Design the outer vacuum wall of a turbomolecular pump. Heights in mm, from the plane of its lower end.

- Base: spigot 148.9 across with an O-ring of 2.5 cord on a 145.2 groove floor, centred 2.4 up. The base's top lies 0.5 below the datum and has eight M5 threads on a 168 circle.
- Spacer stack: 148.8 across, bore 137.5, top face at 120.1. The casing must press it down.
- Rotor: 136 across, up to 122.5, moving 0.3 sideways when it lands.
- Chamber: ISO-K 100 flange, 130 outside, 12 thick, recess 102 × 4.5, claw groove 115 to 125 × 2 deep.
- Guard screen: 99.8 across, 0.5 thick, held by a snap ring of 1.6 wire.
- Inlet face no higher than 190.
- Atmosphere outside, vacuum and process gas inside, 120 °C bake. A burst rotor with 29 kJ must stay inside.
- 1,000 a year.

Vacuum alone asks little: 0.1 MPa on a 78 mm radius and a 3.5 mm wall gives 2.2 MPa. Containing the rotor is the harder duty, so the wall is tough stainless 304, forged and then turned. Containment still has to be proved by a burst test.

The 149 mm bore ends in a shoulder at 120.1 mm that presses on the stack. Bore, lead-in and shoulder are cut in one chucking, so seal and clamp share an axis. The mouth opens to 150.4 mm, just over the uncompressed O-ring, which then slides in without being cut.

Above the rotor the barrel, 156 mm outside, cones in to a 108 mm neck. That leaves the claws free access to their groove. The throat is 100 mm, with a ledge of 96 mm bore under the screen and a 2 mm high groove for the snap ring above it. The inlet face ends up at 172.5 mm. The foot is 180 mm across and 7.5 mm thick.

CAD program (build123d, mm):

```python
"""Casing. The vacuum wall and burst guard; its inner shoulder clamps the spacer stack, and its bore seals on the base's spigot.

The constants' heights count from the pump's floor, 63.5 below the casing's lower end; the solid's own origin lies at that end."""

from collections import namedtuple
from itertools import accumulate
from math import cos, radians, sin, tan
from build123d import *

BASE_D, BARREL_D, NECK_D, NECK_BLEND = 180, 156, 108, 3
BASE_TOP = 63
FOOT_TOP = 71
BARREL_TOP = 189
NECK_Z = 204
HEIGHT = 236
FOOT_Z = BASE_TOP + 0.5  # the casing stands on the spacer stack; the open seam takes up the stack's tolerance
INLET_D, INLET_T, INLET_RECESS, RECESS_DEPTH, CLAW_GROOVE = 130, 12, 102, 4.5, (115, 125, 2)  # ISO 1609, ISO-K 100
RIM_GROOVE_Z, RIM_GROOVE_D, CLAW_R, EDGE_BREAK = HEIGHT - 5, 3, 1.5, 0.3
Bolts = namedtuple("Bolts", "m r n start")
CASING_BOLTS = Bolts(5, 84, 8, 22.5)
CLEARANCE = {3: 3.4, 4: 4.5, 5: 5.5, 6: 6.6}
CASING_BORE = 149
THROAT = 100
PLAY = 0.1
LEAD_IN = 1.2
SCREEN_Z = 227
SCREEN_T = 0.5
RING_WIRE = 1.6
RING_GROOVE = 2
Stage = namedtuple("Stage", "pitch hub angle blades thick vanes depth neck")  # the pump's blade stages, from the outlet up; only their pitch is used here
COMPRESSION = Stage(8.5, 100, 20, 36, 0.8, 56, 3, 0.8)
MIDDLE = Stage(11, 84, 30, 36, 1.0, 48, 4.5, 1.2)
INTAKE = Stage(14.5, 70, 40, 24, 1.2, 36, 7.5, 1.6)
STAGES = 6 * [COMPRESSION] + 3 * [MIDDLE] + 2 * [INTAKE]
SPACER_BORE = 137.5
SHEET = 0.4
SEATS = list(accumulate([s.pitch for s in STAGES], initial=FOOT_TOP))  # where each spacer stands
STACK_TOP = SEATS[-1] - SHEET


def polar(r, angle, z=0):
    return r * cos(radians(angle)), r * sin(radians(angle)), z


def circle_of(bolts, z=0):
    return [polar(bolts.r, bolts.start + 360 / bolts.n * i, z) for i in range(bolts.n)]


def turned(*corners, datum=0):
    """A solid of revolution. A corner is (diameter, height), or (diameter, height, chamfer or fillet, size)."""
    with BuildPart() as p:
        with BuildSketch(Plane.XZ) as s:
            Polygon(*[(d / 2, z - datum) for d, z, *_ in corners], align=None)
            for d, z, ease, size in (c for c in corners if len(c) == 4):
                ease(s.vertices().sort_by_distance((d / 2, z - datum, 0))[0], size)
        revolve(axis=Axis.Z)
    return p.part


back, ring_z, mouth = HEIGHT - INLET_T, SCREEN_Z + SCREEN_T - 2 * PLAY, CASING_BORE + 2 * LEAD_IN * tan(radians(30))
claw_in, claw_out, claw_depth = CLAW_GROOVE
with BuildPart() as p:
    add(turned(
        (mouth, FOOT_Z), (BASE_D, FOOT_Z, chamfer, 0.5), (BASE_D, FOOT_TOP, chamfer, 0.5),
        (BARREL_D, FOOT_TOP, fillet, 0.9), (BARREL_D, BARREL_TOP, fillet, 2), (NECK_D, NECK_Z, fillet, NECK_BLEND),
        (NECK_D, back), (claw_in, back, chamfer, EDGE_BREAK),
        (claw_in, back + claw_depth, fillet, CLAW_R), (claw_out, back + claw_depth, fillet, CLAW_R),
        (claw_out, back, chamfer, EDGE_BREAK), (INLET_D, back, chamfer, 0.5), (INLET_D, HEIGHT, chamfer, 0.5),
        (INLET_RECESS, HEIGHT, chamfer, EDGE_BREAK), (INLET_RECESS, HEIGHT - RECESS_DEPTH),
        (THROAT, HEIGHT - RECESS_DEPTH, chamfer, EDGE_BREAK),
        (THROAT, ring_z + RING_GROOVE), (THROAT + RING_WIRE, ring_z + RING_GROOVE),  # spring ring's groove
        (THROAT + RING_WIRE, ring_z), (THROAT, ring_z), (THROAT, SCREEN_Z),
        (THROAT - 4, SCREEN_Z), (THROAT - 4, SCREEN_Z - 2), (THROAT, SCREEN_Z - 4),  # screen's ledge
        (THROAT, NECK_Z - 2), (SPACER_BORE, BARREL_TOP + 1),
        (SPACER_BORE, STACK_TOP), (CASING_BORE, STACK_TOP),  # shoulder
        (CASING_BORE, FOOT_Z + LEAD_IN), datum=FOOT_Z))
    with Locations((0, 0, RIM_GROOVE_Z - FOOT_Z)):
        Torus(INLET_D / 2, RIM_GROOVE_D / 2, mode=Mode.SUBTRACT)
    chamfer(p.edges(Select.LAST).group_by(SortBy.LENGTH)[-1], EDGE_BREAK)
    with Locations(circle_of(CASING_BOLTS)):
        Hole(CLEARANCE[CASING_BOLTS.m] / 2)

result = p.part
```
